The rear hatch of a reception robot is held shut by one lock with an M5 threaded stem, and this part gives the stem something to screw into. Take the lock's axis as datum. A 3 mm steel upright stands between the hatch and this part, and ends 25 mm below the axis. Two M4 screws come through it from outside, 30 mm each side of the axis and 37 mm below it. The battery leaves through the same hatch, 8 mm below the axis and upward, so the part has to come away with those two screws and no others. A person may tug the hatch with 100 N. Indoors; 600 a year.

Whatever holds the lock stands in the battery's way, so it has to be a loose piece and not an extension of the upright. A flat plate is enough: 3 mm mild steel, laser-cut, tumbled and zinc plated.

It lies against the inner face of the upright, so a pull on the hatch presses it onto the steel and does not hang on the screws alone. The outline is 82 mm wide at the two screws and narrows to 24 mm above the lock, following the bending moment. Where it leaves the upright it is about 78 mm wide, so 100 N × 25 mm gives 2,500 / (78 × 3² / 6) = 21 MPa.

Three holes take pressed-in clinch nuts, two M4 and one M5. There is no loose nut to hold or to drop beside the battery.

The model, in OpenSCAD:

```openscad
// Lock tab.

$fn = 96;

SIDES = [-1, 1];
LOCK_Z = 298;
SILL_SCREWS = [for (s = SIDES) [s * 30, 261]];
SHEET = 3;
CLINCH_HOLE = [[3, 4.2], [4, 5.4], [5, 6.4]];

function both_sides(points) = [
    each points,
    for (i = [len(points) - 1 : -1 : 0]) [-points[i].x, points[i].y]
];

function about(centre, spots) = [for (p = spots) centre + p];

module holes(spots, d) {
    for (p = spots) translate(p) circle(d = d);
}

// carries the lock's nut, and comes off with the sill's screws to clear the battery's way
module lock_tab() {
    screws = about([0, -LOCK_Z], SILL_SCREWS);
    x = screws[1].x;
    z = screws[1].y;
    linear_extrude(SHEET) difference() {
        offset(r = 6) offset(delta = -6)
            polygon(both_sides([[x + 11, z - 11], [x + 11, z + 9], [12, 12]]));
        holes(screws, lookup(4, CLINCH_HOLE));
        holes([[0, 0]], lookup(5, CLINCH_HOLE));
    }
}

lock_tab();
```
